The water tank of a squirting toy is an open ABS cup deep inside the body, and children fill it through the back of the robot's head. Design the piece that closes the cup and leads up to the filler.

From the centre of the cup's rim: the rim is 34 mm long and 28.4 mm wide with 12 mm corners, its wall 1.3 mm thick. A flat ledge runs round it, 2.1 mm wide, inside a lip 0.9 mm high. Along the middle of the ledge stands a ridge for ultrasonic welding, 0.7 mm wide and 0.5 mm high; the ledge is 1.5 mm thick and free underneath. The filler's centre is 19.6 mm further back and 21.6 mm up, on a flat of the ABS shell that faces 50 degrees back from vertical. The shell is 1.8 mm thick there; its hole is 10.5 mm across outside and widens inward, so that your part can enter straight from the front.

A soft plug, 8.4 mm across with an 8.8 mm bead and 3.8 mm long, closes the filler, and is pushed home with 30 N. The cup holds nearly 9 mL; we want at least 13 mL in all. No joint may leak into the body. 100,000 a year.

Cup and shell are both ABS, so an ABS lid can be welded to one and cemented to the other.

A flat flange, 2 mm wide and 1.5 mm thick, lies on the ledge with 0.1 mm to the lip. The ridge on the ledge melts against it. The neck reaches nearly 4 mm out behind the flange, so no horn can come straight down on the lid. Instead the lid lies upside down in a nest, which it enters aslant, and the horn bears under the cup's ledge, where it has an even path all round. From the flange a funnel with 1.3 mm walls slopes up and back to the filler, and adds roughly 6.6 mL.

The neck is a skew cone, 10.4 mm across at the outside. It widens inward by 26 degrees a side and leans 23 degrees, so it slides into the shell's hole from the front and fills it. It ends flush with the flat, and overflow runs off outside. The cement there also takes the push on the plug: 30 N on about 70 mm² is 0.4 MPa, and little of it reaches the weld.

The bore is 8.4 mm, so the plug's bead is squeezed. A small cone at its mouth guides the plug in.

CAD program (build123d, mm):

```python
"""Tank lid. Its neck is cemented into the rear shell, flush with the flat: that seals the filler, and takes the push on the cap.

It is drawn from the filler's centre on the flat, with Z out of the shell and X down the slope.
FILLER and the tank's sizes are given in the body's frame, X rearward and Z up, where the centre of the cup's rim is at (8, 0, 87).
"""

import math
from build123d import *

WALL = 1.8
THIN_WALL = 1.3  # walls of cup and funnel
PLATE = 1.5  # thickness of the flange
DRAFT = 0.6
FIT = 0.1  # between pieces that lie on each other
LEAD_IN = 0.3
FILLER = Pos(27.6, 0, 108.6) * Rot(0, 50, 0)  # flat on the back of the head; its X runs down the slope
NECK_D = 10.4
NECK_BORE = 8.4
NECK_FLARE = 26
NECK_SKEW = 23
TANK_X, TANK_W, TANK_Z, TANK_CORNER = (-9, 25), 28.4, (73.2, 87), 12  # with its lid it holds 16 mL
WELD_FLANGE = 2
FUNNEL_INSET = 1.5


def slope(degrees):
    return math.tan(math.radians(degrees))


def post(start, end, d, draft=DRAFT):
    """A round post or hole that is d across at its start and widens towards its end."""
    way = Vector(end) - Vector(start)
    plane = Plane(start, z_dir=way)
    if not draft:
        return Solid.make_cylinder(d / 2, way.length, plane)
    return Solid.make_cone(d / 2, d / 2 + way.length * slope(draft), way.length, plane)


def tray(w, h, r, z0, z1, draft=DRAFT, at=(0, 0)):
    """A block or pocket along Z with round corners, which is w by h at z0 and widens towards z1."""
    grow = abs(z1 - z0) * slope(draft)
    with BuildPart() as block:
        for z, g in ((z0, 0), (z1, grow)):
            with BuildSketch(Plane((*at, z))):
                RectangleRounded(w + 2 * g, h + 2 * g, r + g) if r else Rectangle(w + 2 * g, h + 2 * g)
        loft(ruled=True)
    return block.part


def neck(grow, low, high):
    """The tank's neck between two levels of the filler's frame, or its seat in the shell."""
    ends = [Wire.make_circle(NECK_D / 2 + grow - z * slope(NECK_FLARE), Plane((z * slope(NECK_SKEW), 0, z))) for z in (low, high)]
    return Solid.make_loft(ends, ruled=True)


def tank_section(inset, front=0):
    """The tank's outline at its rim; its front may be set further back."""
    x0, x1 = TANK_X
    with BuildSketch(Plane(((x0 + front + x1) / 2, 0, TANK_Z[1]))) as section:
        RectangleRounded(x1 - x0 - front - 2 * inset, TANK_W - 2 * inset, TANK_CORNER - inset)
    return section.sketch


def tank_body(inset, top, bottom, draft=-DRAFT):
    x0, x1 = TANK_X
    return tray(x1 - x0 - 2 * inset, TANK_W - 2 * inset, TANK_CORNER - inset, top, bottom, draft, at=((x0 + x1) / 2, 0))


def funnel(inset):
    """From the tank's rim up to the foot of the neck, in the filler's frame."""
    foot = WALL + FIT
    d = NECK_D + 2 * foot * slope(NECK_FLARE) - 2 * inset
    with BuildPart() as body:
        with BuildSketch(Plane((-foot * slope(NECK_SKEW), 0, -foot - inset))) as top:
            RectangleRounded(d + 0.4, d + 0.4, d / 2)
        loft([FILLER.inverse() * tank_section(inset + FUNNEL_INSET, 0.7 * inset - FUNNEL_INSET - PLATE), top.sketch], ruled=True)
    return body.part


with BuildPart() as lid:
    add([funnel(0), neck(0, -WALL - FIT, 0)])
    add(FILLER.inverse() * tank_body(-WELD_FLANGE, TANK_Z[1], TANK_Z[1] + PLATE, 0))
    add(funnel(THIN_WALL), mode=Mode.SUBTRACT)
    add(post((0, 0, -WALL - FIT - THIN_WALL), (0, 0, 0), NECK_BORE - 0.05), mode=Mode.SUBTRACT)
    add(Solid.make_cone(NECK_BORE / 2 - FIT, NECK_BORE / 2 + LEAD_IN, 2 * LEAD_IN, Plane.XY.offset(-2 * LEAD_IN)), mode=Mode.SUBTRACT)

result = lid.part
```
